- Four of these stand between the lower plate and the roof of a robot's cabin, two beside its doors and two behind its goods compartment. 4,000 a year.
- The plates' facing sides are 422 mm apart. Each column meets two 5.5 mm holes, 26 mm apart, in either plate.
- 249 mm above the lower plate, a front column carries a door hinge block that has two M4 threads, 11 mm apart and centred. An open door can twist it with 8 N m.
- At the same height a rear column holds the plastic compartment by one 4.2 mm screw, 5.5 mm off its centre.
- A person pushing the cabin's top puts at most about 110 N sideways on all four together.
- The columns steal room from the goods, so they should be thin one way.

A flat section takes the least room from the goods: 36 x 10 mm with rounded edges. Extruding it in 6063 brings two screw ports along for free, 26 mm apart, so each column is only sawn to 422 mm, tapped and drilled.

The ports are 4.2 mm, the tapping size for M5, and are threaded 12 deep at each end. Two screws an end also keep the column from turning under a door's pull.

Sideways, each column takes a quarter of 110 N. Held at both ends, it bends with 27.5 × 0.211 = 5.8 N m. Across the thin way that gives about 11 MPa, little for this alloy.

Two 4.5 mm cross holes, 11 mm apart, sit 249 mm up. In front both hold the hinge block, and behind one takes the compartment's screw. So one part serves all four places.

The part in CadQuery (millimetres):

```python
"""Column."""

import cadquery as cq


def pair(x, y):
    return [(x, y), (-x, y)]


PLATE = 3
CLEAR = {2.5: 2.9, 3: 3.4, 4: 4.5, 5: 5.5, 6: 6.6}
BAY_DECK_Z = 385
ROOF_Z = 810
BAY_DECK_TOP = BAY_DECK_Z + PLATE
PROFILE, PORTS, CROSS_HOLE_X = (36, 10), pair(13, 0), 5.5
TIER_Z = 637


def profile(length):
    """The extruded section of all columns, without its screw ports."""
    return (
        cq.Workplane("XY")
        .box(*PROFILE, length, centered=(True, True, False))
        .edges("|Z")
        .fillet(4.5)
    )


COLUMN_L = ROOF_Z - BAY_DECK_TOP
PORT_D = 4.2
PORT_THREAD = 12
COLUMN_HOLES = pair(CROSS_HOLE_X, TIER_Z - BAY_DECK_TOP)


def extrusion(length):
    return (
        profile(length)
        .faces(">Z")
        .workplane(origin=(0, 0, length))
        .pushPoints(PORTS)
        .cboreHole(PORT_D, 5, PORT_THREAD)
        .faces("<Z")
        .workplane(origin=(0, 0, 0))
        .pushPoints(PORTS)
        .hole(5, PORT_THREAD)
    )


cross_holes = (
    cq.Workplane("XZ")
    .pushPoints(COLUMN_HOLES)
    .circle(CLEAR[4] / 2)
    .extrude(PROFILE[1], both=True)
)
column = extrusion(COLUMN_L).cut(cross_holes)

result = column
```
